Fifty times a year we mount a tilting camera on a small rover, and this part carries both ends of its axis.

Datum: the hull's flat top, directly below the tilt axis; x forward, y left. The axis lies along y at z 19.5. Threads M3 in the hull: x -12.5, y ±28. Between them, and forward to x 5.5, the hull is open, and the part has to bridge it.

On the left is a 9 g servo, slid in from the left with its output on the axis. Its body is 23 x 12.2 mm, centred at x -5.5. Its tabs have holes 28 mm apart and seat at y 20.8. On the right, the camera cradle has a 7.6 mm journal from y -11 to -15.3. The cradle is 22 mm wide and swings down to z 3.7. The screw that holds it to the servo is driven from the right, through the hollow journal.

The housing around it leaves room up to z 28.5 and y ±40, and forward to x 8.5 within 16 mm of the middle, x 12 beyond that. Its sides close in from y ±40 at x 5 to ±36 at x 12. Behind, from y ±24 outward, its screw lugs reach x -22.5. The servo can stall at 0.15 N·m; the moving parts weigh 15 g. Dry, indoors.

One piece should hold servo and journal, so that their line does not depend on assembly. I print it in PETG on its base, with support in the servo's window.

The base is 2 mm thick, which leaves at least 1.7 mm under the swinging cradle. It is 64 mm wide, to reach both screws.

The servo wall is 4 mm thick, with its outer face at y 20.8 for the tabs. The window is 23.4 x 12.6 mm, 0.2 mm clear all round. Thread-forming screws go into 1.6 mm pilots. At stall they share a couple of 0.15 / 0.028 = 5.4 N each, which is light for 4 mm of plastic.

The right wall is also 4 mm thick and starts 0.5 mm from the cradle. Its 8 mm bore gives the journal 0.4 mm of play, enough for two printed surfaces to turn freely, with 3.5 mm of wall round it. A gusset, 11 mm high and 3 thick, props that wall from outside, clear of the cradle.

The model, in CadQuery:

```python
"""Tilt bracket. Carries the servo on the left and the cradle's bearing on the right.
x is counted from a point 64.5 mm behind the tilt axis; y and z are as in the brief."""

import cadquery as cq

M3_CLEAR = 3.4
BOSS_W = 8
DECK_Z = 52.5
WALL = 2
LOWER_H = 34.5
BRACKET_SCREW_X = 52
FRONT_SCREW_Y = 28
SEAM_Z = DECK_Z + LOWER_H
PIVOT_X, PIVOT_Z = 64.5, SEAM_Z + 19.5
CRADLE_W = 22
TRUNNION_D = 8
CRADLE_SIDE_GAP = 0.5
SERVO_Y = 39.3
SERVO_L = 23
SERVO_W = 12.2
SERVO_MID_X = -5.5
SERVO_TAB_Z = 16
SERVO_TAB_T = 2.5
SERVO_HOLES = 28
SERVO_PILOT = 1.6  # for thread-forming screws
BRACKET_XS, BRACKET_WALL, GUSSET_L, GUSSET_T = (42.5, 72), 4, 11, 3


def pair(x, y):
    return [(x, y), (x, -y)]


(back, front), axis_z = BRACKET_XS, PIVOT_Z - SEAM_Z
servo_x, servo_wall_y = PIVOT_X + SERVO_MID_X, SERVO_Y - SERVO_TAB_Z - SERVO_TAB_T
servo_wall_h = axis_z + SERVO_W / 2 + 2.4
bearing_y, bearing_r = -CRADLE_W / 2 - CRADLE_SIDE_GAP, front - PIVOT_X

base = (
    cq.Workplane("XY")
    .moveTo((back + front) / 2, 0)
    .rect(front - back, 2 * FRONT_SCREW_Y + BOSS_W)
    .extrude(WALL)
    .edges("|Z")
    .fillet(2)
    .pushPoints(pair(BRACKET_SCREW_X, FRONT_SCREW_Y))
    .circle(M3_CLEAR / 2)
    .cutBlind(WALL)
)

servo_wall = (
    cq.Workplane("XZ", origin=(servo_x, servo_wall_y, 0))
    .moveTo(0, servo_wall_h / 2)
    .rect(2 * (servo_x - back), servo_wall_h)
    .moveTo(0, axis_z)
    .rect(SERVO_L + 0.4, SERVO_W + 0.4)
    .pushPoints([(-SERVO_HOLES / 2, axis_z), (SERVO_HOLES / 2, axis_z)])
    .circle(SERVO_PILOT / 2)
    .extrude(BRACKET_WALL)
)

bearing_wall = (
    cq.Workplane("XZ", origin=(PIVOT_X, bearing_y, 0))
    .moveTo(-bearing_r, 0)
    .lineTo(bearing_r, 0)
    .lineTo(bearing_r, axis_z)
    .threePointArc((0, axis_z + bearing_r), (-bearing_r, axis_z))
    .close()
    .moveTo(0, axis_z)
    .circle(TRUNNION_D / 2)
    .extrude(BRACKET_WALL)
)

gusset = (
    cq.Workplane("YZ", origin=(PIVOT_X, bearing_y - BRACKET_WALL, WALL))
    .polyline([(0, 0), (0, GUSSET_L), (-GUSSET_L, 0)])
    .close()
    .extrude(GUSSET_T / 2, both=True)
)

result = base.union(servo_wall).union(bearing_wall).union(gusset)
```
